The rod carries a steam piston's force out through a gland to a clevis.

Heights are from the clevis pin's axis, at mid-stroke; the stroke is ±9 mm:
- Clevis: M2.5 thread from 3.4 to 8.5 mm, then a 2 mm locknut. Below 3.4 mm the space belongs to another part.
- Gland: a 3 mm guide bore starts at 20.8 mm; an O-ring of 3 mm bore sits from 30.9 to 32.8 mm.
- Piston: underside at 50 mm, 6 mm long. It has a 2.5 mm plain hole 2.2 mm deep, then M2 from 2.7 mm to its top.

Loads: 17 N down, 16 N up, and 4.7 N sideways at the pin, at up to 1,500 rpm. It works in wet steam at 127 °C. The rod must be held by a spanner while the clevis is set. Make 50 a year.

Wet steam and a rubber seal call for a smooth rod that does not rust: stainless 303 bar, turned at both ends and ground to 2.96 mm between. The O-ring sweeps from 21.9 to 41.8 mm above the pin, all of it on the ground length.

The lower thread is M2.5, 8 mm long, so it passes through clevis and locknut with about 1 mm to spare. Its upper end is the weakest place: 4.7 N x 11.6 mm / 0.73 mm³ = 75 MPa, modest for this steel. A short taper above it leads the O-ring on without cutting it.

Two flats, 2.5 mm apart and 3 mm long, take the spanner. They end 16.6 mm above the pin, so they never reach the seal.

At the top a 2.48 mm register centres the piston, which seats on the rod's shoulder. The M2 thread beyond it only has to hold.

The part in OpenSCAD (millimetres):

```openscad
// Piston rod; z = 0 is its lower end, 3.6 mm above the clevis pin's axis, and the piston's end is up.

$fn = 96;

RUN = 0.04;  // running play, off the shaft
SNUG = 0.02;  // play of registers and fitted screws, off the shaft
EDGE = 0.3;  // broken edges
PITCH = [[2, 0.4], [2.5, 0.45], [3, 0.5], [4, 0.7], [5, 0.5], [7, 0.5]];
RELIEF_W = 1;  // thread relief or run-out at a shoulder
PAD_T = 10;
PLINTH_T = 20;
BED_T = 2;
STRIP_T = 2;
STRIP_UP = 78;
SHAFT_UP = 10;
CONROD_L = 34;
EYE_R = 3;
ROD_D = 3;
ROD_THREAD = 2.5;
ROD_LEAD = 0.5;
PISTON_FOOT_L = 8;
PISTON_END_L = 6;
ROD_AF = 2.5;  // spanner flats, which stay below the packing
ROD_FLAT_L = 3;
PISTON_L = 6;
REGISTER_D = 2.5;
REGISTER_L = 2;
BARREL_L = 34;
FORK_ROOT = EYE_R + 0.4;
PLINTH_Z = PAD_T + PLINTH_T;
BED_Z = PLINTH_Z + BED_T;
SHAFT_Z = BED_Z + SHAFT_UP;
PLATFORM_Z = BED_Z + STRIP_UP + STRIP_T;
MID_Z = PLATFORM_Z + BARREL_L / 2;
ROD_FOOT = FORK_ROOT + 0.2;  // where a rod ends, above its clevis pin
PISTON_UP = MID_Z - SHAFT_Z - CONROD_L - PISTON_L / 2;
PISTON_ROD_L = PISTON_UP + PISTON_END_L - ROD_FOOT;
ROD_SHANK = RELIEF_W + ROD_LEAD;  // from the end of a rod's lower thread to its ground length
ROD_FLAT_AT = ROD_SHANK + ROD_LEAD + ROD_FLAT_L / 2;  // and to the middle of its flats
eps = 0.01;

// Diameter of the relief behind an outside thread.
function root(d) = round(10 * (d - 1.3 * lookup(d, PITCH))) / 10;

// A ground rod up to its shoulder: the thread for the clevis, a taper that leads the packing on, and spanner flats.
module make_rod(foot, shoulder) {
    ground = foot + ROD_SHANK;
    difference() {
        rotate_extrude()
            polygon([
                [0, 0],
                [ROD_THREAD / 2 - EDGE, 0],
                [ROD_THREAD / 2, EDGE],
                [ROD_THREAD / 2, ground - ROD_LEAD],
                [(ROD_D - RUN) / 2, ground],
                [(ROD_D - RUN) / 2, shoulder],
                [0, shoulder],
            ]);
        for (side = [-1, 1])
            translate([side * (ROD_AF + ROD_D) / 2, 0, foot + ROD_FLAT_AT])
                cube([ROD_D, ROD_D, ROD_FLAT_L], center = true);
    }
}

shoulder = PISTON_ROD_L - PISTON_END_L;
thread_foot = shoulder + REGISTER_L;

module piston_end() {
    rotate_extrude()
        polygon([
            [0, shoulder - eps],
            [(REGISTER_D - SNUG) / 2, shoulder - eps],
            [(REGISTER_D - SNUG) / 2, thread_foot],
            [root(2) / 2, thread_foot],
            [root(2) / 2, thread_foot + RELIEF_W],
            [2 / 2, thread_foot + RELIEF_W],
            [2 / 2, PISTON_ROD_L - EDGE],
            [2 / 2 - EDGE, PISTON_ROD_L],
            [0, PISTON_ROD_L],
        ]);
}

union() {
    make_rod(PISTON_FOOT_L, shoulder);
    piston_end();
}
```
